This panel closes the rear of the sheet metal cover on a robot's moving carriage, and keeps hands and oil mist away from the motor and valves inside. Its neighbours are two side walls with inner faces 289 mm apart, which it ties together, and a removable lid on top. Taking the panel's lower outer edge as datum, the lid's underside lies 223.5 mm up; its three M4 screws come down 12 mm in from the outer face, at the middle and 110 mm to each side, and have to be undone often. The side walls have ledges of their own under the lid, which begin 24 mm in. The carriage plate's edge is 5 mm in from the outer face. A person may push on the panel by hand. Build 300 a year.

The lid's screws need something to bite on, and a bare sheet edge offers nothing. So the top of the panel is folded inward into a 22 mm flange. It stops 2 mm short of the side walls' ledges, and it stiffens the top edge, which isn't welded to anything.

Sheet steel of 1.5 mm is stiff enough for a hand's push once both upright edges are welded to the sides, and it leaves 3.5 mm to the carriage plate. A thread cut in 1.5 mm would strip after a few services, so the flange has three 5.4 mm holes for pressed-in M4 nuts.

The blank is laser-cut, brushed and bent once. It's powder coated together with the cover.

The model, in CadQuery:

```python
"""Cover back."""

import cadquery as cq

SHEET = 1.5
CLINCH_HOLE = 5.4
COVER_W = 292
COVER_H0 = 20
COVER_H1 = 245
COVER_FLANGE = 22
LID_INSET = 12
LID_BACK_YS = (-110, 0, 110)

high, half = COVER_H1 - SHEET - COVER_H0, COVER_W / 2 - SHEET
bend = 2 * SHEET  # outside radius of the fold

part = (
    cq.Workplane("XZ")
    .moveTo(COVER_FLANGE, high)
    .lineTo(bend, high)
    .tangentArcPoint((0, high - bend), relative=False)
    .lineTo(0, 0)
    .lineTo(SHEET, 0)
    .lineTo(SHEET, high - bend)
    .tangentArcPoint((bend, high - SHEET), relative=False)
    .lineTo(COVER_FLANGE, high - SHEET)
    .close()
    .extrude(half, both=True)
)

part = (
    part.faces(">Z")
    .workplane(origin=(0, 0, high))
    .pushPoints([(LID_INSET, y) for y in LID_BACK_YS])
    .hole(CLINCH_HOLE, SHEET)
)

result = part
```
